- Front end of a 400 W servo motor: it bolts to the machine, carries the front bearing and oil seal, and centres the stator.
- Millimetres from the mounting face, rearward positive.
- Machine: 60 square flange; pilot 50 h7, 3 forward; four M5 on a 70 circle at 45°, tightened from behind.
- Oil seal 15 × 30 × 7, from −2.7 to 4.3, fitted from the front.
- Bearing 6202 (35 outside), from 6.9 to 17.9; its outer ring must slide. A wave washer, 34.6 × 29, pushes it back with 60 N from 5.2.
- Stator: end face at 17.3, bore 56 JS6, O-ring 56 × 1 in a rebate 57.6 across and 1.3 deep.
- Winding resin: from 17.3 between radii 18.5 and 26.8; from 20.7 out to the bore.
- Four M3 tie screws at (16.5, 27) and each quarter turn, ending at 10.1.
- Bearing load 392 N radial; torque 4.5 N m.
- 60,000 a year, IP65.

Machine, seal, bearing and stator must share one axis. At 60,000 a year a die casting in A380 gives the shape; seats and joint faces are then turned, and the holes drilled and tapped. The bearing's bore and the stator's spigot both open rearward, so one chucking can cut them together.

The bore is 35.01, which lets the ring slide. A 0.9 mm web with a 27 mm hole parts seal from bearing. The spigot is 55.99 across, 3.2 long and 1 mm thick, so it passes the O-ring and fits between resin and bore, 0.2 mm clear of the resin.

The flange is 7 mm thick. Behind it the corners are recessed, which lets a key reach the M5 screws. Four curved pockets round the bearing's boss, down to 2 mm behind the mounting face, save metal and keep the casting's walls even. The M3 threads are 9 deep, and the screws fill 7.2 of that.

The model, in CadQuery:

```python
"""Front bracket."""

import math
import cadquery as cq

FRAME, FLAT = 60, 39  # across the flats; width of a flat
RECESS_R = 5
DRAFT = 1
FRONT_L = 17.3
BODY_Z = FRONT_L
SCREW_SIDE, SCREW_OUT = 16.5, 27  # each corner has a tie screw on one side
STOCK = 0.5  # on the faces of a casting that are turned
LEAD_IN = 0.5
SEAL_LEAD = 1
SEAL_LEAD_ANGLE = 20
FLANGE_T, FLANGE_R, FLANGE_BLEND = 7, 3, 0.8
PILOT_D, PILOT_H = 50, 3
MOUNT_PCD, MOUNT_HOLE = 70, 5.8
SEAL_OD = 30
SEAL_W = 7
SEAL_Z = -2.7
WEB_HOLE, WEB_T = 27, 0.9  # between seal and bearing
WAVE_Z = SEAL_Z + SEAL_W + WEB_T
FRONT_BEARING = dict(bore=15, od=35, width=11, split=21.4)  # 6202, free to slide as the body grows
SLIDE_PLAY = 0.01
FRONT_FLOOR_Z = 16.4
SPIGOT_ID = 54
SPIGOT_PLAY = 0.01
FRONT_SPIGOT_H = 3.2
FRONT_POCKET, POCKET_R = dict(count=4, first=45, inner=20, outer=25.3, arc=63, floor=2, draft=2.4), 0.8
TIE_TAP = 9
BODY_BORE = 56


def tan(degrees):
    return math.tan(math.radians(degrees))


def turned(x, y, degrees):
    """The point (x, y) turned about the origin."""
    c, s = math.cos(math.radians(degrees)), math.sin(math.radians(degrees))
    return (x * c - y * s, x * s + y * c)


QUARTERS = (0, 90, 180, 270)
TIE_SCREWS = [turned(SCREW_SIDE, SCREW_OUT, a) for a in QUARTERS]
MOUNT_HOLES = [turned(MOUNT_PCD / 2, 0, 45 + a) for a in QUARTERS]


def spigot(d, foot, top, lead=LEAD_IN):
    """A spigot's contour from its chamfered top down to its foot."""
    return [(d / 2 - lead, top), (d / 2, top - math.copysign(lead, top - foot)), (d / 2, foot)]


def seat(d, floor, mouth, lead=LEAD_IN):
    """A bore's contour from its chamfered mouth down to its floor."""
    return [(d / 2 + lead, mouth), (d / 2, mouth - math.copysign(lead, mouth - floor)), (d / 2, floor)]


FRONT_FACE = [(SEAL_OD / 2, -PILOT_H), *spigot(PILOT_D, 0, -PILOT_H)]
SEAL_BORE = [
    (SEAL_OD / 2 + SEAL_LEAD * tan(SEAL_LEAD_ANGLE), -PILOT_H), (SEAL_OD / 2, SEAL_LEAD - PILOT_H), (SEAL_OD / 2, SEAL_Z + SEAL_W),
    (WEB_HOLE / 2, SEAL_Z + SEAL_W), (WEB_HOLE / 2, WAVE_Z),
]
FRONT_TOP = BODY_Z + FRONT_SPIGOT_H
FRONT_BEARING_BORE = [
    (SPIGOT_ID / 2, FRONT_TOP), (SPIGOT_ID / 2, FRONT_FLOOR_Z), *seat(FRONT_BEARING["od"] + SLIDE_PLAY, WAVE_Z, FRONT_FLOOR_Z), (WEB_HOLE / 2, WAVE_Z),
]
FRONT_SPIGOT = spigot(BODY_BORE - SPIGOT_PLAY, BODY_Z, FRONT_TOP)
BORE_R = BODY_BORE / 2


def revolved(points):
    """A closed contour of (radius, z), revolved about z."""
    return cq.Workplane("XZ").polyline(points).close().revolve(360, (0, 0, 0), (0, 1, 0))


def rounded_square(side, radius):
    return cq.Sketch().rect(side, side).vertices().fillet(radius)


def pockets(mouth, count, first, inner, outer, arc, floor, draft):
    """Curved pockets round a bearing's boss, open at z = mouth; the screws stand outside them."""
    middle, half = (inner + outer) / 2, (outer - inner) / 2
    foot = half - (mouth - floor) * tan(draft)
    blend = POCKET_R * tan((90 - draft) / 2)  # from the foot's corner to where its rounding ends
    flat = foot - blend
    side, side_z = foot + blend * math.sin(math.radians(draft)), floor + blend * math.cos(math.radians(draft))
    channel = (
        cq.Workplane("XZ")
        .moveTo(middle - half, mouth)
        .lineTo(middle - side, side_z)
        .tangentArcPoint((middle - flat, floor), relative=False)
        .lineTo(middle + flat, floor)
        .tangentArcPoint((middle + side, side_z), relative=False)
        .lineTo(middle + half, mouth)
        .close()
        .revolve(arc, (0, 0, 0), (0, 1, 0))
    )
    end = (
        cq.Workplane("XZ")
        .moveTo(middle, mouth)
        .lineTo(middle, floor)
        .lineTo(middle + flat, floor)
        .tangentArcPoint((middle + side, side_z), relative=False)
        .lineTo(middle + half, mouth)
        .close()
        .revolve(180, (middle, 0, 0), (middle, 1, 0))
    )
    pocket = (
        channel
        .union(end.rotate((0, 0, 0), (0, 0, 1), arc))
        .union(end.rotate((middle, 0, 0), (middle, 0, 1), 180))
    )
    cores = cq.Workplane("XY")
    for k in range(count):
        cores = cores.union(pocket.rotate((0, 0, 0), (0, 0, 1), first + 360 / count * k - arc / 2))
    return cores


def front_casting():
    """The front bracket as it leaves the die, which parts at the flange's face."""
    joint, shrunk = BODY_Z + STOCK, (BODY_Z + STOCK) * tan(DRAFT)
    recess_at = FLAT / 2 - shrunk / 3 + FLAT / 2
    recess = (
        cq.Workplane("XY", origin=(recess_at, recess_at, joint))
        .placeSketch(rounded_square(FLAT, RECESS_R))
        .extrude(FLANGE_T - joint, taper=DRAFT)
        .faces("<Z").edges().fillet(FLANGE_BLEND)
    )
    pilot, top, floor = PILOT_D / 2 + STOCK, FRONT_TOP + STOCK, FRONT_FLOOR_Z + STOCK
    casting = (
        cq.Workplane("XY", origin=(0, 0, -STOCK))
        .placeSketch(rounded_square(FRAME, FLANGE_R))
        .extrude(joint + STOCK, taper=DRAFT)
    )
    for a in QUARTERS:
        casting = casting.cut(recess.rotate((0, 0, 0), (0, 0, 1), a))
    seal, bearing, web = SEAL_OD / 2 - 0.3, FRONT_BEARING["od"] / 2 - 0.3, WEB_HOLE / 2 - 0.3
    mount_cores = (
        cq.Workplane("XY", origin=(0, 0, FLANGE_T))
        .pushPoints(MOUNT_HOLES)
        .circle(MOUNT_HOLE / 2 - 0.2)
        .extrude(-FLANGE_T - STOCK, taper=FRONT_POCKET["draft"])  # drilled to size later
    )
    return (
        casting
        .union(revolved([(0, -STOCK), (0, -PILOT_H - STOCK), (pilot - 0.15, -PILOT_H - STOCK), (pilot, -STOCK)]))
        .union(revolved([(0, joint), (BORE_R + STOCK, joint), (BORE_R + STOCK - 0.15, top), (0, top)]))
        .cut(revolved([
            (0, -PILOT_H - STOCK), (seal, -PILOT_H - STOCK), (seal - 0.45, SEAL_Z + SEAL_W - STOCK), (web, SEAL_Z + SEAL_W - STOCK),
            (web - 0.2, WAVE_Z + STOCK), (bearing - 0.55, WAVE_Z + STOCK), (bearing, floor), (SPIGOT_ID / 2 - 0.6, floor),
            (SPIGOT_ID / 2 - 0.3, top), (0, top)]))
        .cut(pockets(floor, **FRONT_POCKET))
        .cut(mount_cores)
    )


ahead, behind = -PILOT_H - 2 * STOCK, FRONT_TOP + 2 * STOCK
tie_screws = cq.Workplane("XY", origin=(0, 0, BODY_Z)).pushPoints(TIE_SCREWS)
bracket = (
    front_casting()
    .cut(revolved([*FRONT_FACE, (FRAME, 0), (FRAME, ahead), (SEAL_OD / 2, ahead)]))
    .cut(revolved([(0, ahead), (SEAL_BORE[0][0], ahead), *SEAL_BORE, *FRONT_BEARING_BORE[-2::-1], *FRONT_SPIGOT, (FRAME, BODY_Z), (FRAME, behind), (0, behind)]))
    .cut(cq.Workplane("XY").pushPoints(MOUNT_HOLES).circle(MOUNT_HOLE / 2).extrude(FLANGE_T))
    .cut(tie_screws.circle(3 / 2).extrude(-TIE_TAP))
    .cut(tie_screws.circle(2.5 / 2).extrude(-TIE_TAP - 1.5))
)

result = bracket
```
